One quarter turn of this hand lever must push a vise jaw 3 mm and clamp with at least 2.5 kN, from 150 N of hand force at 165 mm. It must stay clamped by itself.

It turns on an 18.94 mm screw journal, between a thrust ring of 46 mm diameter and the jaw. The jaw carries two opposed ramps between diameters 26 and 45, rising 12 mm a turn; their helix starts 31 mm from the thrust ring, at 130 and 310°. Two teeth on the jaw stand 8 mm toward the lever.

Angles count upward from the horizontal that points away from the blade. The teeth fill 130 to 160° and 310 to 340°, and must stop the lever at both ends. Its arm points to 46° released and to -44° clamped. A 135 mm handwheel turns just outside the thrust ring.

Expect coolant, chips and knocks from bar stock. Yearly need: 2,000.

Hub, arm and cam are one sand casting in ductile iron, which bends under a knock where grey iron could snap. The thrust face, the 19 mm bore and both ramps are machined, the ramps with 1.5 mm of stock.

Two opposed lobes push evenly about the screw. The jaw's teeth leave 150° between them; less the 90° swing, that makes each lobe 60° long, and its ends act as the stops. The hub's front lies 9.5 mm behind the ramps' start, so it clears the 8 mm teeth.

With friction of 0.12 at cam and thrust face, 150 x 165 / 6.1 gives about 4 kN. The ramp's mean slope is 12 / (π x 35.5) = 0.108, less than the friction, so it should hold; oily faces are to be tested.

The arm is 12 mm thick and about 27.5 mm wide at the hub: 150 x 142 / 1,510 = 14 N/mm². The grip, with four finger recesses, starts 122 mm out, well beyond the handwheel's rim.

The part in CadQuery (millimetres):

```python
"""Quick lever, drawn released. x runs along the screw's axis toward the jaw, with the thrust ring's face at x = -562; y points away from the blade, z up. The step is where the ramps' helix starts, at 130 degrees from y toward z."""

import math

import cadquery as cq

POCKET_DRAFT = 2
VISE_JOURNAL = 19
CAM_D = 46
CAM_LEAD = 12
CAM_X = -531
CAM_LOBE = 60
QUICK_LEAN = 44
QUICK_L = 206
CAM_RING = (13, CAM_D / 2 - 0.5)
CAM_STEP = 130
CAM_TOOTH_H = 8
CAM_STOCK = 1.5
THRUST_X = (-574, -562)


def outline(points, radius):
    """A polygon with rounded corners."""
    return cq.Sketch().polygon([*points, points[0]]).vertices().fillet(radius)


def oblong(a, b):
    return [(a[0], b[0]), (a[1], b[0]), (a[1], b[1]), (a[0], b[1])]


def cam_face(angle):
    """Where the cam's working face, a helix, lies along x at that angle back from the step."""
    return CAM_X - angle * CAM_LEAD / 360


def ring_point(radius, angle):
    """A point about x, at that angle back from the step."""
    a = math.radians(CAM_STEP - angle)
    return (radius * math.cos(a), radius * math.sin(a))


def cam_lobe(start, end):
    """A sector of the face cam's ring about x, between the angles start and end back from the step, with its ramp cut."""
    inner, outer = CAM_RING
    root, tip = CAM_X - CAM_TOOTH_H - 2, CAM_X + CAM_TOOTH_H - 1
    inset = (tip - root) * math.tan(math.radians(POCKET_DRAFT))
    ring = (
        cq.Workplane("XY")
        .polyline([(root, inner), (root, outer), (tip, outer - inset), (tip, inner + inset)])
        .close()
        .revolve(360, (0, 0, 0), (1, 0, 0))
    )
    wedge = (
        cq.Workplane("YZ", origin=(root, 0, 0))
        .polyline([(0, 0), ring_point(2 * outer, end), ring_point(2 * outer, start)])
        .close()
        .extrude(tip - root, taper=POCKET_DRAFT)
    )
    angles = [start - 3 + (end - start + 6) * k / 8 for k in range(9)]
    sections = []
    for angle in angles:
        points = oblong((cam_face(angle), CAM_X + CAM_TOOTH_H), (inner - 1, outer + 1))
        section = cq.Wire.makePolygon([cq.Vector(x, y, 0) for x, y in points], close=True)
        sections.append(section.rotate(cq.Vector(0, 0, 0), cq.Vector(1, 0, 0), CAM_STEP - angle))
    return ring.intersect(wedge).cut(cq.Workplane(obj=cq.Solid.makeLoft(sections)))


LEVER_RAMP = (0, CAM_LOBE)
LEVER_PARTING, GRIP_ROOT = THRUST_X[1] + 7, (122, 126.5)

fingers = [p for z in range(125, QUICK_L - 10, 19) for p in ((20, z), (13, z + 4), (13, z + 14))]
back, part, front, r = THRUST_X[1], LEVER_PARTING, CAM_X - CAM_TOOTH_H - CAM_STOCK, CAM_D / 2

# the hub, about x
lever = (
    cq.Workplane("XY")
    .polyline([(back - 2, 0), (back - 2, r - 0.2), (part, r), (front, r - 0.35), (front, 0)])
    .close()
    .revolve(360, (0, 0, 0), (1, 0, 0))
)

# the arm, upright until it is leaned
arm = [
    (-14, 15), (14, 15), (11, 120), *fingers, (20, QUICK_L - 4), (20, QUICK_L),
    (-15, QUICK_L), (-11, QUICK_L - 6), (-11, 128), (-17, 124), (-11, 119),
]
parting = cq.Workplane("YZ", origin=(part, 0, 0))
lever = lever.union(parting.placeSketch(outline(arm, 1.2)).extrude(6, both=True, taper=POCKET_DRAFT))

# the inside corners where the arm meets the hub
lever = lever.edges(cq.selectors.BoxSelector((part - 7, -15, 17), (part + 7, 15, 24))).fillet(2)

for y, z in (((-17.5, 20.5), GRIP_ROOT), ((-15.5, 20.5), (QUICK_L - 3.5, QUICK_L + 0.5))):  # collars at both ends of the grip
    lever = lever.union(
        parting.placeSketch(outline(oblong(y, z), 1.2)).extrude(7.2, both=True, taper=POCKET_DRAFT)
    )

pocket = (
    cq.Workplane("YZ", origin=(part - 6, 0, 0))
    .placeSketch(outline(oblong((-7, 7), (32, 114)), 4))
    .extrude(3, taper=15)
    .faces(">X")
    .edges()
    .fillet(2)
)
lever = lever.cut(pocket).rotate((0, 0, 0), (1, 0, 0), -QUICK_LEAN)

# two opposed cam lobes
lobe = cam_lobe(*LEVER_RAMP)
lever = lever.union(lobe).union(lobe.rotate((0, 0, 0), (1, 0, 0), 180))

# the thrust face and the journal
lever = lever.cut(
    cq.Workplane("YZ", origin=(THRUST_X[0], 0, 0)).circle(CAM_D / 2).extrude(THRUST_X[1] - THRUST_X[0])
)
lever = lever.cut(
    cq.Workplane("YZ", origin=(THRUST_X[1], 0, 0)).circle(VISE_JOURNAL / 2).extrude(CAM_X - THRUST_X[1])
)

result = lever
```
